- The part is the roof of an outdoor steel cabinet with two front doors. It must shed rain past the doors and the wall joints.
- Positions in mm: x from the middle, y back from the shut doors' faces, z up from their lower edge.
- Cabinet walls: outer faces at x ±457 and y 308, upper edges at z 906. The roof is fixed to these.
- Header below: its top flange lies at z 911.5, from y 20.5 to 50, and hangs from the roof.
- Doors: faces up to z 892; side edges at x ±460.25, with returns back to y 19 and up to z 888.
- Folded back 180°, each door has its return 461.75 from the middle, between y 29 and 48.
- The building's wall is at y 314.
- Load: its own weight, and an open door resting against its side.
- 400 a year.

Rain has to drip clear of the doors, yet the roof must also lie flat on the walls to be welded. I use 2.5 mm galvanised DX51D, laser cut and folded, with skirts on all four sides.

- **Front:** the skirt reaches 4 mm ahead of the doors and ends at z 895, 3 mm above them.
- **Sides:** the roof reaches 7.5 mm past each wall, which covers the door edges. Lower down, the skirt steps in 5 mm onto the wall. That gives a flat for spot welds, and lets a door fold back: its return clears the step by about 0.5 mm.
- **Lap:** side and rear skirts reach z 873, 33 mm below the walls' upper edges, so water can't run in over them.
- **Front ends of the side skirts:** ahead of y 23 they are only 19 mm deep. At full depth they would hit the door returns.
- **Weld marks:** six shallow 6 mm dents over the header flange and three on each side place the spot welds.

The part in build123d (millimetres):

```python
"""Top. x and y are as in the brief; z = 0 is the roof's upper face, at the brief's z 914."""

from math import radians, tan
from build123d import *

BODY_T = 2.5  # 12 gauge in the nearest stock sheet
BODY_R = 2 * BODY_T
SEAM = 0.2  # the front corners keep this gap and a small bend relief; the rear ones stand 2.5 open, outside the walls
WIDTH, HEIGHT, DEPTH = 914, 914, 305
WALL = WIDTH / 2
GUTTER_EDGE = 3
BACK = GUTTER_EDGE + DEPTH
EAVE, DRIP, SKIRT, SKIRT_LAP = 7.5, 4, 19, 41  # top: overhang at sides and front, depth of its skirts
JOGGLE_ANGLE, JOGGLE_FRONT = 30, 23  # the side skirts step in onto the walls
SPOT_D, SPOT_DEEP, SPOT_Y, SPOT_PITCH, SPOTS = 6, 0.25, 38, 148, 6  # spot-weld dents, drawn as the marks that place them
SIDE_SPOT_Y, SIDE_SPOT_Z, SIDE_SPOT_PITCH, SIDE_SPOTS = 134, 879, 90, 3


def bent(t, *points, r=None):
    """Section of sheet t thick that lies to the left of the path, with inside radius r."""
    r, path = r or t, [Vector(point) for point in points]
    left = [Vector(0, 0, 1).cross(b - a).normalized() for a, b in zip(path, path[1:])]
    turns = list(zip(left[:1] + left, left + left[-1:]))
    other = [p + (a + b) * t / (1 + a.dot(b)) for p, (a, b) in zip(path, turns)]
    with BuildSketch(mode=Mode.PRIVATE) as section:
        Polygon(*path, *other[::-1], align=None)
        for p, q, (a, b) in list(zip(path, other, turns))[1:-1]:
            for corner, radius in zip((p, q) if a.cross(b).Z < 0 else (q, p), (r, r + t)):
                fillet(section.vertices().sort_by_distance(corner)[0], radius)
    return section.sketch


def block(x, y, z):
    """A box between two limits on each axis."""
    low, high = Vector(*map(min, (x, y, z))), Vector(*map(max, (x, y, z)))
    return Pos(low) * Solid.make_box(*(high - low))


edge, lap, rear = WALL + EAVE, WALL + BODY_T, BACK + BODY_T
knee = SKIRT + BODY_R * tan(radians(JOGGLE_ANGLE / 2))
side = [(lap, -SKIRT_LAP), (lap, -knee - (edge - lap) / tan(radians(JOGGLE_ANGLE))), (edge, -knee), (edge, 0)]
with BuildPart() as top:
    with BuildSketch(Plane.XZ.offset(DRIP - BODY_R)):
        add(bent(BODY_T, *side, *[(-x, z) for x, z in side[::-1]]))
    extrude(amount=-(rear + DRIP - 2 * BODY_R))
    add(block((-edge, edge), (-DRIP, JOGGLE_FRONT), (-SKIRT_LAP, -SKIRT)), mode=Mode.SUBTRACT)
    with BuildSketch(Plane.YZ):
        add(bent(BODY_T, (rear, -SKIRT_LAP), (rear, 0), (-DRIP, 0), (-DRIP, -SKIRT)))
    extrude(amount=edge - BODY_R, both=True)
    add(block((-edge, edge), (-DRIP, BODY_T - DRIP), (-SKIRT, -BODY_R)))  # ears close the front corners
    for s in (-1, 1):
        add(block((s * edge, s * (edge - BODY_T)), (BODY_T - DRIP + SEAM, rear), (-SKIRT, -BODY_R)))
    with Locations((0, SPOT_Y, 0)), GridLocations(SPOT_PITCH, 0, SPOTS, 1):
        Cylinder(SPOT_D / 2, 2 * SPOT_DEEP, mode=Mode.SUBTRACT)
    with Locations(*[Plane.YZ.offset(s * lap) for s in (-1, 1)]), Locations((SIDE_SPOT_Y, SIDE_SPOT_Z - HEIGHT)):
        with GridLocations(SIDE_SPOT_PITCH, 0, SIDE_SPOTS, 1):
            Cylinder(SPOT_D / 2, 2 * SPOT_DEEP, mode=Mode.SUBTRACT)

result = top.part
```
